- Job: the back and head of a floating toy frog, and the upper half of its dry hull.
- Datum: x right, y forward from the rump, z up from the floor.
- Lower shell (ABS): meets it at z = 46, outline about 101 × 63 mm. A 1.2 mm tongue stands on the inner half of its 2 mm wall. At the snout the outer half dips up to 2.8 mm below the seam, over a width of about 35 mm, and forms the mouth.
- Neck ring: sleeve on the axis x = 0, z = 46, 23.4 mm across at y = 0 and 23.0 at y = 11; half lies in this shell.
- Two eyes, 14.6 mm across, at (±14.2, 79.4, 57.8), facing (±0.3, 0.73, 0.61).
- A baby figure on two pegs with 1.5 mm tips that enter the back 0.7 mm. Their axes pass through (-13.6, 22.4, 62.6) and (-14.4, 39.2, 62.4) and lean 22 degrees to the left.
- Inside, the motor reaches z = 58.3 at y = 72.
- 30 minutes under 0.3 m of soapy water, 3 kPa.
- The head shows nostrils.
- 200,000 a year.

The shell has to close a watertight seam and look like a frog. ABS suits both: it moulds with a good surface and takes a solvent bond to the lower shell. Pressure hardly matters: over a 60 mm span, 0.3 × 0.003 × (60 / 2)² is about 0.8 MPa in a 2 mm wall. The seam sets the wall, since it must leave a lip outside the tongue. The rebate is 1.3 mm deep, so the outer edges close before the tongue bottoms. At the mouth they don't meet: there only the cement round the tongue seals, across 0.05 to 0.07 mm beside it and 0.1 mm above it, so the solvent must be thickened with dissolved ABS to fill these gaps.

The skin carries 2 degrees of draft to the seam, where the mould parts. Each eye gets a flat seat with a shallow flared rim that centres it, and the inside is filled out behind it so the wall stays about 1.8 mm. The baby's pegs get blind cones 0.7 mm deep, so nothing pierces the hull. The nostrils are shallow dips for the same reason.

The part in FreeCAD (millimetres):

```python
"""Upper shell."""

import math

import FreeCAD as App
import Part
from FreeCAD import Vector

GLUE = 0.06  # play of a solvent-bonded seat
SEAM = 46  # the shells part here, through the neck ring's axis
WALL = 2
STEP = 1.2  # height of the tongue in the seam
SKIN_DRAFT = 2
BLEND = 0.8  # how softly the swellings run into each other
SWELLINGS = {
    "trunk": (0, 31, 30.2, 29.5, 45, 20, 29, (2.2, 2.9), (2.4, 2.2)),
    "haunches": (0, 21, 29.7, 19.7, 22, 12, 27, (2, 2.8), (2.6, 2)),
    "rump": (0, 12, 15.5, 11.6, 14, 15.8, 14, (2, 2), (4, 2)),
    "head": (0, 70, 20, 16, 18, 16, 20, (2.4, 2.6), (2.2, 2.3)),
    "snout": (0, 80, 22, 14, 21.5, 8.8, 22, (2.2, 2.3), (2, 2.1)),
    "nose": (0, 92, 8, 6, 7, 6, 5, (2.4, 2), (2, 2)),
    "cheek": (21, 65, 10.5, 10.5, 11.5, 9, 17, (2, 2.1), (2, 2)),
    "brow": (11.8, 73.5, 11.8, 17, 12, 20.7, 8, (2.3, 2), (2.1, 2.4)),
    "belly": (0, 52, 23, 48.5, 45, 7, 40, (4, 3.6), (5, 3.2)),
}
EYE_AT = (14.2, 79.4, 57.8)
EYE_LOOKS = (0.3, 0.73, 0.61)
EYE_D = 14.6
NOSTRIL_AT = (3.8, 94.5)
BABY_AT = (-14, 36, 62.5)
BABY_LEAN = 22
BABY_TRUNK = [(0.4, -13.6, 1.5, 6.2, 6), (0.4, -8.5, 1.5, 6.2, 6.6), (0, -2.5, 1.5, 4.6, 6.2), (-0.4, 3.2, 2.5, 5.2, 6.2)]
NECK_D, NECK_LENGTH = (23.4, 23), 11  # the ring's sleeve, which is bonded between the shells


def polar(r, angle):
    return (r * math.cos(math.radians(angle)), r * math.sin(math.radians(angle)))


def eye_frame(side):
    """Placement of an eye, with z along its look."""
    x, y, z = side * EYE_LOOKS[0], EYE_LOOKS[1], EYE_LOOKS[2]
    turn = App.Rotation(Vector(0, -z, y), Vector(0, 0, 0), Vector(x, y, z), "ZXY")
    return App.Placement(Vector(side * EYE_AT[0], EYE_AT[1], EYE_AT[2]), turn)


BABY_FRAME = App.Placement(Vector(*BABY_AT), App.Rotation(Vector(0, 1, 0), -BABY_LEAN))
EYE_FRAMES = [eye_frame(side) for side in (1, -1)]
CELL_AXIS = App.Placement(Vector(0, 0, SEAM), App.Rotation(Vector(1, 0, 0), -90))  # the neck ring's axis: z forward, y down


def soft_max(values, blend):
    """The greatest of the values, with the corners between them rounded."""
    top = max(values)
    return top + blend * math.log(sum(math.exp((v - top) / blend) for v in values))


def outside(x, y, z, inset):
    """About how far a point lies outside the back's skin; z runs up from the seam."""
    depths = []
    for at_x, at_y, half, back, front, height, _, across, along in SWELLINGS.values():
        a, b, c = half - inset, (front if y > at_y else back) - inset, height - inset
        n, m = across[0], along[y > at_y]
        for centre in {at_x, -at_x}:
            r = ((abs((x - centre) / a) ** n + (max(z, 0) / c) ** n) ** (m / n) + abs((y - at_y) / b) ** m) ** (1 / m)
            depths.append((1 - r) * math.sqrt(10 * min(a, b)) - z * math.tan(math.radians(SKIN_DRAFT)))
    return -soft_max(depths, BLEND)


def on_skin(start, way, inset=0.0):
    """Where a ray from a point inside the body meets its skin."""
    start, way, near, far = Vector(*start), Vector(*way).normalize(), 0, 64
    x, y, z = start
    dx, dy, dz = way
    while far - near > 1e-6:
        r = (near + far) / 2
        if outside(x + r * dx, y + r * dy, z + r * dz - SEAM, inset) > 0:
            far = r
        else:
            near = r
    return start + way * near


def arch(points, start_way, end_way):
    """A cubic spline through the points at parameters 0, 1, 2..., with these derivatives at its ends."""
    count = len(points)
    bends = [Vector(0, 0, 0) for _ in points]  # second derivatives at the points
    for _ in range(40):
        bends[0] = ((points[1] - points[0] - start_way) * 6 - bends[1]) * 0.5
        for i in range(1, count - 1):
            bends[i] = ((points[i - 1] - points[i] * 2 + points[i + 1]) * 6 - bends[i - 1] - bends[i + 1]) * 0.25
        bends[-1] = ((end_way - points[-1] + points[-2]) * 6 - bends[-2]) * 0.5
    poles = [points[0], points[0] + start_way * (1 / 3)]
    poles += [points[i] - bends[i] * (1 / 6) for i in range(1, count - 1)]
    poles += [points[-1] - end_way * (1 / 3), points[-1]]
    curve = Part.BSplineCurve()
    curve.buildFromPolesMultsKnots(poles, [4] + [1] * (count - 2) + [4], [float(i) for i in range(count)], False, 3)
    return curve.toShape()


def skin(inset=0.0):
    """Back, lofted through cross sections that run 1.5 past the seam; with inset, the room inside."""

    def point(y, angle):
        across, up = polar(1, angle)
        return on_skin((0, y, SEAM - 1.5), (across, 0, up), inset)

    rump, nose = on_skin((7, 40, SEAM), (0, -1, 0), inset).y, on_skin((2, 60, SEAM), (0, 1, 0), inset).y
    flank = [point(rump + (nose - rump) * (1 - math.cos(math.pi * k / 200)) / 2, 45) for k in range(201)]
    run = [0]
    for a, b in zip(flank, flank[1:]):
        run.append(run[-1] + (b - a).Length)
    sections = []
    for s in [run[-1] * k / 64 for k in range(65)]:
        i = min(sum(r <= s for r in run), 200) - 1
        y = flank[i].y + (flank[i + 1].y - flank[i].y) * (s - run[i]) / (run[i + 1] - run[i])
        right = [point(y, angle) for angle in range(0, 91, 5)]
        points = right + [Vector(-p.x, p.y, p.z) for p in right[-2::-1]]
        way = (point(y, 0.25) - right[0]) * 20
        edge = arch(points, way, Vector(way.x, 0, -way.z))
        sections.append(Part.Wire([edge, Part.makeLine(points[-1], points[0])]))
    return Part.makeLoft(sections, True, False, False, 8)


def seam_face(inset, z=SEAM):
    """The body's outline at the seam, that far inside the skin."""
    points = [on_skin((0, 55, SEAM), (*polar(1, angle), 0), inset) for angle in range(-90, 270, 2)]
    outline = Part.BSplineCurve()
    outline.interpolate(Points=[Vector(p.x, p.y, z) for p in points], PeriodicFlag=True)
    return Part.Face(Part.Wire([outline.toShape()]))


def baby_seat(x, y):
    """Height of the big frog's back in the baby's frame."""
    up = BABY_FRAME.Rotation.multVec(Vector(0, 0, 1))
    return BABY_FRAME.inverse().multVec(on_skin(BABY_FRAME.multVec(Vector(x, y, -14)), up)).z


def neck_hole():
    """The neck ring's seat in the rump, half in each shell."""
    r, fall = (NECK_D[0] + GLUE) / 2, (NECK_D[0] - NECK_D[1]) / 2 / NECK_LENGTH
    cone = Part.makeCone(r + 25 * fall, r - 9 * fall, 34, Vector(0, 0, -25))
    return cone.transformed(CELL_AXIS.toMatrix())


def eye_seat(gap):
    """A flat seat with a shallow rim that centres the eye, grown by gap."""
    r = EYE_D / 2 + 0.1 + 0.3 * gap
    rim = r + 1.2 + 0.4 * gap
    seat = Part.makeCone(r, rim, 0.6, Vector(0, 0, -gap))
    return seat.fuse(Part.makeCone(rim, r + 7 + 1.5 * gap, 5.4 + gap, Vector(0, 0, 0.6 - gap)))


def peg_tips():
    """Where the baby's pegs end in the back."""
    return [Vector(x, y, baby_seat(x, y) - 0.7) for x, y, *_ in BABY_TRUNK[::3]]


room = skin(WALL)
for frame in EYE_FRAMES:
    room = room.cut(eye_seat(WALL - 0.2).transformed(frame.toMatrix()))

shell = skin().common(Part.makeBox(100, 160, 60, Vector(-50, -30, SEAM)))
for frame in EYE_FRAMES:
    shell = shell.cut(eye_seat(0).transformed(frame.toMatrix()))
for side in (1, -1):
    centre = on_skin((side * NOSTRIL_AT[0], NOSTRIL_AT[1], SEAM), (0, 0, 1)) + Vector(0, 0.4, 1.6)
    place = App.Placement(centre, App.Rotation(Vector(1, 0, 0), 90))
    shell = shell.cut(Part.makeSphere(2.2).transformed(place.toMatrix()))  # nostrils
for tip in peg_tips():
    shell = shell.cut(Part.makeCone(0.8, 2.4, 2, tip).transformed(BABY_FRAME.toMatrix()))  # seats for the baby's pegs
shell = shell.cut(room)
shell = shell.cut(seam_face(WALL / 2 - 0.05, SEAM - 1).extrude(Vector(0, 0, STEP + 1.1)))  # rebate for the tongue
shell = shell.cut(neck_hole())

result = shell
Part.show(result)
```
